- Insulating, gas-tight body of a 4.5 kV surge arrester, outdoors in rain.
- Datum: the face on the lower gasket (130 to 144 diameter, squeezed to 3 mm on a steel floor). The body itself must stop that squeeze.
- Below: cemented in a steel cup, 166 inside diameter, rim at 56.
- Inside: a spring-loaded column of 75 mm discs in silicone collars, made for a 114 mm bore, with at least 2,000 mm² left for gas. Spring and collars accept 3% of error.
- Column and clamping washers end at 190. There a stud, 24 across, pulls with 10 kN on a 72 mm washer.
- Top: a metal cap, 77 across, with a 50 to 70 gasket and a 30 mm boss reaching 23 down.
- Creepage from cap to cup at least 160; 60 kV impulse.
- 10 bar in a fault; 500 N sideways, 65 above the top.
- 2,000 a year.

Porcelain is strong when squeezed and weak when pulled, so the stud clamps a thick neck between a ceiling at 190 and a top at 246. The neck's bore is 32, which clears the boss by 1 mm all round.

The body is 154 across with a 20 mm wall. At the two shallow grooves 17 remain, and 10 bar gives 3.9 MPa of hoop stress. From cap to cup the surface runs about 210 mm, so no sheds are needed.

At the foot, a ring stands 3 mm below the gasket's face and stops on the steel floor. Four grooves 2 mm deep key the cement; the band round them is gritted.

It is turned from an extruded blank, glazed and fired. Corners are round, 15 mm under the ceiling and 18 at the shoulder. Firing strays by 3%, so only the seats are ground: the neck, the stepped foot, and a raised land under the ceiling that a wheel can reach.

The model, in CadQuery:

```python
"""Housing. z = 0 is the bottom gasket's seat. stock: what the seats carry before they are ground."""

import math

import cadquery as cq

BODY_R, NECK_R, HOUSING_H = 77, 41.5, 246
BAND_R, BAND_H = 77.5, 62
KEY_Z, KEY_PITCH, KEY_DEPTH, KEYS = 8, 10, 2, 4  # grooves that lock the band in the cement
STOP_R = 65  # ring on the foot that carries the bottom gasket and stops on the cup's floor
MOUTH_R, MOUTH_H = 60, 12  # leads in the collars
GROOVE_Z, GROOVE_PITCH, GROOVE_DEPTH = 106, 26, 3
SHOULDER_Z, SHOULDER_ROUND, STEP_R, STEP_Z, STEP_H, NECK_Z = 200, 18, 64, 206, 2.5, 223
BORE_R, CEILING_Z, NECK_BORE_R, LAND_R, LAND_H = 57, 190, 16, 32, 2
GASKET_SET = 3


def waves(profile, r, z, rise, pitch, count=2):
    """Smooth beads (grooves, if rise is negative) up a wall of radius r, from z."""
    for n in range(2 * count):
        profile = profile.tangentArcPoint((r + rise / 2, z + pitch / 4 + n * pitch / 2), relative=False)
    return profile.tangentArcPoint((r, z + count * pitch), relative=False)


def rounded_polyline(profile, points, radii):
    """Lines through the points, with a radius (0: sharp) for each corner between the ends."""
    points = [cq.Vector(*p) for p in points]
    profile = profile.moveTo(points[0].x, points[0].y)
    for before, corner, after, radius in zip(points, points[1:], points[2:], radii):
        back, ahead = (before - corner).normalized(), (after - corner).normalized()
        setback = radius / math.tan(back.getAngle(ahead) / 2)
        start, end = corner + back * setback, corner + ahead * setback
        profile = profile.lineTo(start.x, start.y)
        if radius:
            profile = profile.tangentArcPoint((end.x, end.y), relative=False)
    return profile.lineTo(points[-1].x, points[-1].y)


stock = 0

bottom, ceiling, top = -stock, CEILING_Z - stock, HOUSING_H + stock
profile = rounded_polyline(
    cq.Workplane("XZ"),
    [
        (BODY_R, GROOVE_Z + 2 * GROOVE_PITCH), (BODY_R, SHOULDER_Z), (STEP_R, STEP_Z), (STEP_R - 0.5, STEP_Z + STEP_H),
        (NECK_R, NECK_Z), (NECK_R, top), (NECK_BORE_R, top), (NECK_BORE_R, ceiling), (LAND_R, ceiling),
        (LAND_R + LAND_H, CEILING_Z + LAND_H), (BORE_R, CEILING_Z + LAND_H), (BORE_R, MOUTH_H), (MOUTH_R, bottom - GASKET_SET),
        (STOP_R + stock, bottom - GASKET_SET), (STOP_R + stock, bottom), (BAND_R, bottom), (BAND_R, KEY_Z),
    ],
    [SHOULDER_ROUND, 1, 1.5, 12, 3, 2, 2, 0, 2, 15, 20, 1, 0.5, 0, 1.5],
)
profile = waves(profile, BAND_R, KEY_Z, -KEY_DEPTH, KEY_PITCH, KEYS)
profile = profile.lineTo(BAND_R, BAND_H).lineTo(BODY_R, BAND_H).lineTo(BODY_R, GROOVE_Z)
profile = waves(profile, BODY_R, GROOVE_Z, -GROOVE_DEPTH, GROOVE_PITCH)

result = profile.close().revolve(360, (0, 0), (0, 1))
```
